Power supplies of 1.25 kg, 54.5 mm wide and 321.5 mm long, slide into bays stacked 42 mm apart at both sides of a rack switch, and each needs a smooth floor from the bay's mouth to the stops at its inner end. Only 2 mm lie between one supply and the next, and a foam strip 1.6 mm thick has to be squeezed to 1 mm in that space. The bay's two sheet walls are 1 mm thick and 55.1 mm apart, with slots of 10.2 x 1.2 mm centred 23, 110, 210 and 300 mm from the mouth; behind the outer wall, 5.4 mm further out, is the side of the case. Supplies are changed while the switch runs, and 24,000 floors are wanted a year.

Of the 2 mm between supplies the foam takes 1, so the floor is 1 mm sheet. Galvanised steel carries 1.25 kg easily over a 55 mm span. It is a flat blank from a die, and as nothing is formed in it, the same piece turned over serves the bays on the other side.

It is 54.9 mm wide, which leaves 0.1 mm to each wall, and 321.4 mm long without a break, so a supply's leading edge meets no step on its way to the stops.

Four tabs on each side, 10 mm long, lie in the walls' slots, and no screws or rivets stand in the supply's way. The inner tabs end flush with the back of their wall. The outer ones run on to 0.1 mm from the side of the case. Even if the outer wall bows, the shelf can shift no further than that, and the inner tabs stay in their slots.

The model, in OpenSCAD:

```openscad
/* Supply shelf. The floor of a bay, from its mouth to its stops. Its tabs lie in both walls, and the outer ones end 0.1 short of the case's side.

x = 0 is the middle of the case, y = 0 its front and y = DEPTH the bay's mouth; z = 0 is the middle of the sheet. */

$fn = 96;

WIDTH = 438;
DEPTH = 850;
T = 1;                                          // chassis sheet, and its inside bend radius
SIDE = WIDTH / 2 - T;                           // outer face of the case's sides
GAP = 0.3;
SUPPLY_W = 54.5;
SUPPLY_L = 321.5;
INNER_X = 154.5;                                // backs of the bay walls
OUTER_X = INNER_X + SUPPLY_W + 2 * (T + GAP);
PLATE_TAB_YS = [550, 640, 740, 827];            // of the supply shelves
PLATE_TAB = 10;

module shelf() {
    translate([INNER_X + T + 0.1, DEPTH - SUPPLY_L])
        square([OUTER_X - INNER_X - 2 * (T + 0.1), SUPPLY_L - 0.1]);
}

module tabs() {
    for (y = PLATE_TAB_YS)
        translate([INNER_X, y - PLATE_TAB / 2])
            square([SIDE - T - 0.1 - INNER_X, PLATE_TAB]);
}

linear_extrude(height = T, center = true)
    union() {
        shelf();
        tabs();
    }
```
